Plain blade of a pocket tool. Datum: its pivot; closed, x runs along the handle to the tip and y toward the handle's mouth.

- Pivot: 3.9 mm barrel. A 0.5 mm washer parts the blade from the wall; folded jaws pass 2.3 mm from that wall.
- A leaf spring, 1.2 mm thick, presses with 40 to 50 N. Its face is 4.5 mm from the pivot on the -y side and falls away toward the tip at 17° to x. It ends 2 mm past the perpendicular's foot, toward the butt. It must hold the blade shut, and open after 166°.
- The spring's curled tail, R3, lies at (47.2, -5.8).
- Walls' rim: y = 4.9 at x = 15.5, 3.5 at x = 24.5. A fingernail must lift the blade. Stay below y = 6.3 near the pivot and below 5.5 from x = 6 on.
- Open, the blade must reach 33 mm beyond the handle, which ends 6.4 mm from the pivot.
- 50 N on the middle of the edge; at least 2.5 N on the back at the tip before it folds.
- Food, rain. 200,000 a year.

Hard, stainless and cheap to blank: 420 strip, 1.5 mm thick, hardened to 54 HRC and then ground. That thickness leaves 0.3 mm to the jaws.

The base is a cam. A flat 4.5 mm from the pivot rests on the leaf when closed, with a kick 8 mm out that keeps the edge off it. A round heel lifts the leaf 0.9 mm during the swing. Open, a second flat reaches 3 mm past the pivot's foot: 45 N x 3 mm = 135 N mm, or 3.0 N at the tip. A step, undercut 5°, meets the leaf's end and takes 50 x 27 / 5.1 = 265 N.

The tip is 45 mm from the pivot and passes above the leaf's curled tail. The edge is straight to x = 27, then curves at R50. The sides are ground at 6° and the edge honed at 20° a side.

The spine, at y = 4.9, stands over the rim at x = 22, where a nail groove 0.55 mm deep is cut.

The model, in FreeCAD:

```python
"""Knife."""

import FreeCAD as App
import Part
from FreeCAD import Vector
from math import cos, radians, sin, sqrt, tan

HOLE = 4
LEAF_T = 1.2
LEAF_SLOPE = 17  # the leaf's face against x, with the blade closed
UNDERCUT = 5  # the step leans over the leaf's end, so that thrust seats it
BLADE_SWING = 166
CAM_FLAT, CAM_SHUT, CAM_OPEN, KICK, STEP = 4.5, 2, 3, 8, 1.4  # the flats' distance from the pivot, the leaf's arms that hold the blade shut and open, the kick's arm, the step's height
SPINE, EDGE, PLUNGE, RICASSO = 4.9, -2.8, 10.3, (9, -3.9)
BLADE_T = 1.5
SPUR_TO = 6
BELLY_FROM, BELLY_R, BELLY_ANGLE = 27, 50, 21
GRIND, LAND, HONE = 6, 0.4, 20
NICK_X, NICK_Y, NICK_DEPTH, NICK_R, NICK_LEAN = 22, 4, 0.55, 42, 25


def turned(x, y, angle):
    a = radians(angle)
    return Vector(x * cos(a) - y * sin(a), x * sin(a) + y * cos(a), 0)


def nick(x):
    """The nail groove: a leaning vee, swept along a wide arc."""
    centre = Vector(0, 0, NICK_R)
    groove = Part.makeCone(NICK_R, NICK_R - 2, 2, centre, Vector(0, 1, 0)).fuse(
        Part.makeCone(NICK_R, NICK_R - 2, 2, centre, Vector(0, -1, 0))
    )
    groove.Placement = App.Placement(
        Vector(x, NICK_Y, BLADE_T - NICK_DEPTH), App.Rotation(Vector(1, 0, 0), NICK_LEAN)
    )
    return groove


def belly(angle):
    return Vector(BELLY_FROM, EDGE + BELLY_R, 0) + turned(0, -BELLY_R, angle)


def knife_blank():
    """The cam base that all implements share, with a blade that runs from the kick round to the spine."""
    shut = 180 - LEAF_SLOPE
    opened, lean = shut - BLADE_SWING, tan(radians(UNDERCUT))
    step = [turned(CAM_SHUT + lean * (LEAF_T - y), CAM_FLAT + y, opened) for y in (STEP, 0)]
    heel, toe, kick = turned(-CAM_OPEN, CAM_FLAT, opened), turned(CAM_SHUT, CAM_FLAT, shut), turned(-KICK, CAM_FLAT, shut)
    chord = toe - heel
    radius = (heel.Length + toe.Length) / 2
    sagitta = radius - sqrt(radius ** 2 - (chord.Length / 2) ** 2)
    cam = (heel + toe) * 0.5 + Vector(chord.y, -chord.x, 0) * (sagitta / chord.Length)
    spine_end = Vector(25, SPINE, 0)
    outline = Part.Wire([
        Part.makePolygon([spine_end, Vector(SPUR_TO, SPINE, 0), step[0], step[1], heel]),
        Part.Arc(heel, cam, toe).toShape(),
        Part.makePolygon([toe, kick, Vector(*RICASSO), Vector(PLUNGE, EDGE, 0), belly(0)]),
        Part.Arc(belly(0), belly(BELLY_ANGLE / 2), belly(BELLY_ANGLE)).toShape(),
        Part.Arc(belly(BELLY_ANGLE), Vector(36, 3.8, 0), spine_end).toShape(),
    ])
    blank = Part.Face(outline).extrude(Vector(0, 0, BLADE_T))
    return blank.cut(Part.makeCylinder(HOLE / 2, BLADE_T))


hone = (LAND / 2) / (tan(radians(HONE)) - tan(radians(GRIND)))
section = [(-0.5, 0.02), (0.05, 0.02), (hone, hone * tan(radians(HONE))), (7, LAND / 2 + 7 * tan(radians(GRIND))), (-0.5, BLADE_T)]
edge = Part.Wire([
    Part.LineSegment(Vector(PLUNGE, EDGE, 0), belly(0)).toShape(),
    Part.Arc(belly(0), belly((BELLY_ANGLE + 4) / 2), belly(BELLY_ANGLE + 4)).toShape(),
])

knife = knife_blank()
for side in (1, -1):
    points = [Vector(PLUNGE, EDGE + d, BLADE_T / 2 + side * z) for d, z in section]
    profile = Part.makePolygon(points + points[:1])
    bevel = edge.makePipeShell([profile], True, False, 1)
    knife = knife.cut(bevel)
knife = knife.cut(nick(NICK_X))

result = knife.removeSplitter()
Part.show(result)
```
